- The plate closes a robot's stand and carries the robot's cast base.
- Datum: centre of the base's contact face.
- Base: 830 mm square with 250 mm corner radii, open inside a 612 mm circle. Eight M24 bolts, tightened to 1,000 N m, at (±352, ±258) and (±258, ±352). Two locating pins with 16 mm shanks at (0, ±380).
- Beneath: four posts 120 mm square, centred at (±490, ±490), with 80 mm rails between them, all welded on.
- A plastic tray hangs underneath on eight M6 screws, on a 311 mm grid round the centre. Its rim, 568 mm across, rises through the middle. Screws inside the base are also driven through there.
- Load: 12 kN m of reversing torque about the vertical axis.
- 400 a year.

Welding will warp this plate, yet the base needs a flat seat. I therefore cut it 25 mm thick and mill 1 mm off after welding, only on a ring from 604 to 990 mm across. That covers the base's whole contact face, whose corners reach 483 mm from the centre.

The M24 threads are cut straight into the remaining 24 mm, so no nuts are needed below. At 1,000 N m and a friction of 0.12 a bolt pulls about 266 kN, roughly 168 MPa of shear in the thread. That calls for S355.

The outline is 1,120 mm square, 10 mm beyond the posts on every side, which gives the fillet welds a ledge. The 580 mm hole clears the tray's rim by 6 mm all round.

Laser cutting makes outline and hole without tooling. The threads and the two 16 mm pin holes follow after welding, in a jig. The outer edges have 0.5 mm chamfers.

The model, in build123d:

```python
"""Top plate."""

import math
from collections import namedtuple
from build123d import *

PITCH = {3: 0.5, 4: 0.7, 5: 0.8, 6: 1, 8: 1.25, 10: 1.5, 12: 1.75, 16: 2, 20: 2.5, 24: 3}
LEAD_IN = 1
EDGE_BREAK, BROKEN_FROM = 0.5, 150  # the chamfer, and the least girth of a rim that gets it; here only the outline is milled, and the hand-deburred hole is drawn sharp
PEDESTAL_WIDTH = 1100
TOP_PLATE, TOP_LIP, TOP_HOLE = 24, 10, 580
TOP_SEAT, TOP_SKIM = (604, 990), 1  # the ring that is milled flat for the base
TRAY_PITCH = 311
TRAY_SCREWS = [(i * TRAY_PITCH, j * TRAY_PITCH) for i in (-1, 0, 1) for j in (-1, 0, 1) if i or j]
BASE_BOLTS = [(sx * x, sy * y) for x, y in ((352, 258), (258, 352)) for sx in (1, -1) for sy in (1, -1)]
BASE_PINS = [(0, 380), (0, -380)]
BASE_PIN_SHANK = 16
X, Y, Z = Vector(1, 0, 0), Vector(0, 1, 0), Vector(0, 0, 1)
CUT, CENTRE = Mode.SUBTRACT, [(0, 0)]


def face(origin, out):
    """A working plane that looks along out; its x is the piece's X, or Y on a face that looks along X."""
    out = Vector(out).normalized()
    across = Y if abs(out.X) > 0.99 else X
    return Plane(origin, x_dir=across - out * across.dot(out), z_dir=out)


def level(z, way=1):
    return face((0, 0, z), Z * way)


def break_edges(plate, windows=True):
    """Chamfers both sides of a level plate."""
    rims = [rim for side in plate.faces().filter_by(Plane.XY) for rim in (side.wires() if windows else [side.outer_wire()]) if rim.length > BROKEN_FROM]
    chamfer([edge for rim in rims for edge in rim.edges()], EDGE_BREAK)


def turned(profile, plane=Plane.XY, mode=Mode.ADD):
    """Revolves (radius, height) corners about the plane's normal; a third number rounds that corner."""
    return revolve(outline(profile, Plane(plane.origin, x_dir=plane.x_dir, z_dir=-plane.y_dir)), Axis(plane.origin, plane.z_dir), mode=mode)


def outline(points, plane=Plane.XY):
    """A sketch of straight sides through (x, y) corners; a third number rounds that corner."""
    area = sum(a[0] * b[1] - a[1] * b[0] for a, b in zip(points, [*points[1:], points[0]]))
    with BuildSketch(plane, mode=Mode.PRIVATE) as sketch:
        Polygon(*[p[:2] for p in (points if area > 0 else points[::-1])], align=None)
        for x, y, r in (p for p in points if len(p) > 2):
            fillet(sketch.vertices().sort_by_distance((x, y, 0))[0], r)
    return sketch.sketch


def disc(d, z0, z1, plane=Plane.XY, bore=0, mode=Mode.ADD):
    return turned([(bore / 2, z0), (d / 2, z0), (d / 2, z1), (bore / 2, z1)], plane, mode)


Hole = namedtuple("Hole", "kind plane points d depth pitch above")
HOLES = []  # the hole table of the pieces built so far


def sunk(hole, profile):
    """Cuts a hole of that (radius, height) profile at each of its points, and enters it in the hole table."""
    HOLES.append(hole)
    tool = turned(profile, mode=Mode.PRIVATE)
    add([hole.plane * Pos(x, y) * tool for x, y in hole.points], mode=CUT)


def plain(kind, plane, points, d, depth, pitch=0, above=0):
    sunk(Hole(kind, plane, points, d, depth, pitch, above), [(0, above), (d / 2, above), (d / 2, -depth), (0, -depth)])


def threaded(plane, points, d, depth, pitch=None, above=0):
    """Threads through a wall."""
    plain("threaded", plane, points, d, depth, pitch or PITCH[d], above)


def bored(plane, d, depth, points=CENTRE, lead=LEAD_IN, through=False):
    """An H7 seat with a lead-in."""
    sunk(Hole("open seat" if through else "seat", plane, points, d, depth, lead, 0), [(0, 0), (d / 2 + lead, 0), (d / 2, -lead), (d / 2, -depth), (0, -depth)])


def tapped(plane, points, d, depth, pitch=None, above=0):
    """Blind threads; the core hole goes three pitches deeper and ends in the drill's point."""
    pitch = pitch or PITCH[d]
    core, floor = (d - pitch) / 2, -depth - 3 * pitch
    sunk(Hole("tapped", plane, points, d, depth, pitch, above),
         [(0, above), (d / 2, above), (d / 2, -depth), (core, -depth), (core, floor), (0, floor - core * math.tan(math.radians(20)))])


def cut_holes(points, d):
    """Round holes in the sketch of a laser-cut blank."""
    with Locations(*points):
        Circle(d / 2, mode=CUT)


side = PEDESTAL_WIDTH + 2 * TOP_LIP
with BuildPart() as plate:
    with BuildSketch(level(-TOP_PLATE)):
        RectangleRounded(side, side, 20)
        cut_holes(CENTRE, TOP_HOLE)  # the tray's rim rises through it, and the screws inside the base are driven through it
    extrude(amount=TOP_PLATE + TOP_SKIM)
    break_edges(plate, windows=False)
    disc(TOP_SEAT[1], 0, TOP_SKIM, bore=TOP_SEAT[0], mode=CUT)
    threaded(Plane.XY, BASE_BOLTS, 24, TOP_PLATE)
    bored(Plane.XY, BASE_PIN_SHANK, TOP_PLATE, BASE_PINS, 0.5, through=True)
    tapped(level(-TOP_PLATE, -1), TRAY_SCREWS, 6, 12)

result = plate.part
```
